Several sellers put their own name on the same desktop plotter. Give them a blank badge for it, with a clear field of at least 50 x 15 mm.

The badge is glued to the powder-coated top of the steel bed, at the rear left. Measured from the bed's left and rear edges, it has the area from 3 to 65 across and from 25 to 48 forward. Cooling slots reach into that area: from 49 across, their front ends lie 28 from the rear edge. Overlap them by 2 mm at most. The moving carriage passes 40 above the bed there.

It bears no load apart from wiping and fingers. We build 2,000 plotters a year, in small lots for each seller.

Small lots under different names call for a blank that can be marked later. A laser cuts it from 1.5 mm 5052 aluminium with no die; tumbling takes off the burr, and anodising gives a surface that stands wiping.

The plate is 57 x 21 with 2.5 mm corners. A line 0.3 wide and 0.3 deep runs 1.5 inside the edge and frames the name. Within it remains 57 - 2 x 1.65 = 53.7 by 17.7 mm, more than the field asked for. The back is plain, so the whole face takes glue.

Set 26.5 from the bed's rear edge, the plate covers the ends of the nearest cooling slots by about 1.5 mm. That is a small loss on slots 20 long, and keeps the badge in one piece without a notch.

CAD program (CadQuery, mm):

```python
"""Nameplate. The origin is the middle of its back, 32.5 from the bed's left edge and 37 from its rear edge; z points up from the bed."""

import cadquery as cq

NAMEPLATE_W = 57
NAMEPLATE_H = 21
NAMEPLATE_T = 1.5
NAMEPLATE_R = 2.5
NAMEPLATE_RIM = 1.5
RIM_DEPTH = 0.3
LINE_W = 0.3


def rounded_plate(inset, depth):
    return (
        cq.Workplane("XY", origin=(0, 0, NAMEPLATE_T - depth))
        .rect(NAMEPLATE_W - 2 * inset, NAMEPLATE_H - 2 * inset)
        .extrude(depth)
        .edges("|Z")
        .fillet(NAMEPLATE_R - inset)
    )


plate = rounded_plate(0, NAMEPLATE_T)

# the line inside its rim
line = rounded_plate(NAMEPLATE_RIM - LINE_W / 2, RIM_DEPTH).cut(
    rounded_plate(NAMEPLATE_RIM + LINE_W / 2, RIM_DEPTH)
)

result = plate.cut(line)
```
